- Side plate of a hollow tilting arm. It carries half of a 3.7 kg head on the hinge pin, and serves as one face of the hinge's friction brake.
- Datum: the stirrer's axis and the arm's underside; y to the rear.
- Hinge pin: 8 mm, at y 199.3, 68 mm below the datum.
- A disc spring presses the plate with 1,010 N against a plastic bush flange 15 mm across.
- Top and floor plates, 40 mm apart outside, meet it edge-on. At the rear both turn down into a leg that leans 30 degrees, 40 mm deep and centred on the hinge.
- The leg's front wall must reach stop screws 32 mm below the hinge.
- A curved nose plate joins at y −20.5.
- The arm tilts by 80 degrees; the leg's end then swings toward a wok's rim, 51 mm in front of the hinge.
- Two per machine, 3,000 a year, in plain view.

The brake needs a flat, hard face that doesn't rust, and the arm needs a plate that welds. Laser-cut 304 of 1.5 mm gives both, and no fold is needed.

The outline follows the arm: 40 mm high from the nose seam at y −20.5, then down the leg at 30 degrees. It covers the edges of top and floor plates, so the welds lie along the arm's corners.

The leg runs 44 mm past the hinge, 12 mm beyond the stop screws. Its front corner is then √(20² + 44²) = 48 mm from the pin and passes the wok's rim, which is 51 mm away. The rear corner is rounded by 10 mm.

The pin's hole is 8.2 mm. Round it the plate stays plain, because the bush flange rubs there.

All outer edges are broken by 0.3 mm during brushing, except at the nose seam, where the weld needs a full edge.

The model, in build123d:

```python
"""Arm cheek. y and z start at the brief's datum; x starts in the middle of the sheet, which stands 41.75 mm to one side of the stirrer's axis."""

import math
from build123d import *

sin = lambda degrees: math.sin(math.radians(degrees))
cos = lambda degrees: math.cos(math.radians(degrees))
tan = lambda degrees: math.tan(math.radians(degrees))
EDGE_BREAK = 0.3  # sheets too large to tumble have the cut edges that a hand meets broken as they are brushed
ARM_Z, ARM_W, ARM_H, ARM_T, ARM_FLOOR_T = 324, 85, 40, 1.5, 2
NOSE_R, ARM_BACK_Y, LEAN = 47.5, 160, 30
NOSE_ANGLE = math.degrees(math.asin(ARM_W / 2 / NOSE_R))
CREASE_Y = -(NOSE_R - ARM_T) * cos(NOSE_ANGLE)
PIVOT_Z = 256
PIVOT_Y = ARM_BACK_Y + (ARM_Z + ARM_H - PIVOT_Z) * tan(LEAN) - ARM_H / 2 / cos(LEAN)
LEG_TAIL = 44  # how far the leg runs on past the pivot
PIN_D = 8


def outline(points, plane=Plane.XY):
    """A sketch through corners (x, y), or (x, y, radius) where they are round."""
    with BuildSketch(plane) as sketch:
        with BuildLine():
            Polyline(*[p[:2] for p in points], close=True)
        make_face()
        for x, y, radius in (p for p in points if len(p) == 3):
            fillet(sketch.vertices().sort_by_distance((x, y, 0))[0], radius)
    return sketch.sketch


def on_leg(rear, up):
    """A point of the leg, given from the pivot, as (y, z) of the arm."""
    return PIVOT_Y + rear * cos(LEAN) - up * sin(LEAN), PIVOT_Z - ARM_Z + rear * sin(LEAN) + up * cos(LEAN)


KNEE = (on_leg(-ARM_H / 2, 0)[0] + on_leg(-ARM_H / 2, 0)[1] * tan(LEAN), 0)  # the inside corner of arm and leg
brushed = True

with BuildPart() as cheek:
    extrude(outline([(CREASE_Y, 0), (*KNEE, ARM_FLOOR_T), on_leg(-ARM_H / 2, -LEG_TAIL), (*on_leg(ARM_H / 2, -LEG_TAIL), 10), (ARM_BACK_Y, ARM_H, 2 * ARM_T), (CREASE_Y, ARM_H)], Plane.YZ), ARM_T / 2, both=True)
    if brushed:  # all round, but for the seam with the nose
        chamfer([e for face in cheek.faces().filter_by(Plane.YZ) for e in face.edges() if e.center().Y > CREASE_Y + 0.1], EDGE_BREAK)
    with Locations(Location((0, *on_leg(0, 0)), (0, 90, 0))):
        Cylinder(PIN_D / 2 + 0.1, ARM_T, mode=Mode.SUBTRACT)

result = cheek.part
```
